In a table feed gearbox, a pair of gears slides along a shaft to choose between two ratios. You design the larger gear, which also takes the shift pin.

The smaller gear is finished. It has 32 teeth, is 8 mm wide, and carries a hub 20.04 mm in diameter that ends 31 mm from its outer face, the datum. Your gear goes on that hub and must mesh with an 18-tooth pinion of module 1.5, 8 mm wide, at 48 mm between axes. Leave 2 mm between the two gears. A 6 mm pin, centred 25 mm from the datum, moves the pair 18 mm along the shaft and back; its tip comes within 13.7 mm of the axis. The case floor is 39 mm from the axis.

Torque is 11 N m in work and 39 N m when the drive's safety pin breaks. Oil splash. 200 a year.

At 48 mm and module 1.5 the teeth add up to 64, so this gear has 46. It is 72 mm across and clears the floor by 3 mm.

With 2 mm between the gears a hob could not run out, which is why this one is cut alone and pressed on. The 20 mm bore has 0.04 mm of grip over 23 mm of hub, good for well over 39 N m without a key.

At 39 N m the teeth carry 39 / 0.0345 = 1,130 N, roughly 235 MPa at the root, and a third of that in work. C45 with hardened teeth bears it. Their ends are chamfered to slide into mesh.

The shift groove is in the same piece, in a 34 mm collar below the tooth roots, so the hob passes it. It is 6.6 mm wide, 0.3 mm free on each side of the pin, and its 25 mm root clears the pin's tip by about 1 mm. Its walls are hardened against rubbing.

The part in FreeCAD (millimetres):

```python
"""Input cluster wheel."""

from math import acos, cos, degrees, pi, radians, sin, tan

import FreeCAD as App
import Part
from FreeCAD import Vector

Z = Vector(0, 0, 1)
EASE = 0.6  # radius in the corners of hardened gears, and lead-in of their bores
PRESSURE_ANGLE, BACKLASH = 20, 0.1  # backlash of a pair, in modules
FEED_M = 1.5
FEED_FACE = 8
FEED_GAP = 2
FEED_PAIRS = {"input": (32, 46), "range": (17, 47), "output": (25, 32)}  # teeth of each sliding cluster
FEED_CLUSTER = (12, 20, 25, 34, 25, 6)  # shaft, sleeve, groove's root, collar, groove's place, pin
GROOVE_PLAY = 0.3


def polar(r, angle):
    return Vector(r * cos(radians(angle)), r * sin(radians(angle)), 0)


def outline(points):
    """A face of (radius, z) points; a third number rounds a square corner."""
    corners = [Vector(p[0], 0, p[1]) for p in points]
    edges, ends = [], []
    for i, p in enumerate(points):
        corner = corners[i]
        if len(p) == 2:
            ends.append((corner, corner))
            continue
        r = p[2]
        back = (corners[i - 1] - corner).normalize()
        ahead = (corners[(i + 1) % len(corners)] - corner).normalize()
        start, end = corner + back * r, corner + ahead * r
        middle = corner + (back + ahead) * (r * (1 - cos(radians(45))))
        ends.append((start, end, middle))
    for i, end in enumerate(ends):
        if len(end) == 3:
            edges.append(Part.Arc(end[0], end[2], end[1]).toShape())
        edges.append(Part.LineSegment(end[1], ends[(i + 1) % len(ends)][0]).toShape())
    return Part.Face(Part.Wire(edges))


def turned(profile):
    """An outline of (radius, z), revolved about z."""
    return outline(profile).revolve(Vector(0, 0, 0), Z, 360)


def flank(m, teeth, thin=BACKLASH / 2):
    """Foot, middle and tip of an involute: radius, and half the tooth's angle there."""
    r = m * teeth / 2
    base = r * cos(radians(PRESSURE_ANGLE))
    involute = lambda radius: tan(acos(base / radius)) - acos(base / radius)
    foot, tip = max(base, r - m), r + m
    return [(s, degrees((pi / 2 - thin) / teeth + involute(r) - involute(s))) for s in (foot, (foot + tip) / 2, tip)]


def tooth_arcs(m, teeth, k=0):
    """Flank, tip, flank and root of a tooth; the first stands on +x."""
    side, pitch = flank(m, teeth), 360 / teeth
    arcs = [
        [(r, -a) for r, a in side],
        [(side[2][0], s * side[2][1]) for s in (-1, 0, 1)],
        side[::-1],
        [side[0], (m * (teeth / 2 - 1.25), pitch / 2), (side[0][0], pitch - side[0][1])],
    ]
    return [Part.Arc(*(polar(r, a + k * pitch) for r, a in arc)).toShape() for arc in arcs]


def tooth_spaces(m, teeth, z0, z1):
    """All that lies outside the teeth, from just below the rim to just above it."""
    profile = Part.Face(Part.Wire([arc for k in range(teeth) for arc in tooth_arcs(m, teeth, k)]))
    profile.translate(Z * (z0 - 2))
    ring = Part.makeCylinder(m * (teeth + 4) / 2, z1 - z0 + 2, Z * (z0 - 1))
    return ring.cut(profile.extrude(Z * (z1 - z0 + 4)))


def cluster_wheel(m, teeth, face, gap, sizes):
    _, sleeve, root, collar, groove, pin = sizes
    z0, z1 = face + gap, 2 * face + gap
    tip = m * (teeth + 2) / 2
    over = 0.1  # the blank stands proud of the teeth, which are cut to size
    half = pin / 2 + GROOVE_PLAY
    top = groove + pin / 2 + 3
    blank = turned([
        (sleeve / 2 + EASE, face),
        (root / 2, face),
        (root / 2, z0, EASE),
        # The teeth's ends are chamfered, so that they slide into mesh.
        (tip - m / 2, z0),
        (tip + over, z0 + m / 2 + over),
        (tip + over, z1 - m / 2 - over),
        (tip - m / 2, z1),
        (collar / 2, z1, EASE),
        # The groove in which a pin shifts the gear
        (collar / 2, groove - half),
        (root / 2, groove - half, EASE),
        (root / 2, groove + half, EASE),
        (collar / 2, groove + half),
        (collar / 2, top),
        (sleeve / 2, top),
        (sleeve / 2, face + EASE),
    ])
    # The blank's seam lies in a tooth space.
    blank = blank.rotated(Vector(0, 0, 0), Z, 180 / teeth)
    return blank.cut(tooth_spaces(m, teeth, z0, z1))


def make_input_cluster_wheel():
    return cluster_wheel(FEED_M, FEED_PAIRS["input"][1], FEED_FACE, FEED_GAP, FEED_CLUSTER)


result = make_input_cluster_wheel()
Part.show(result)
```
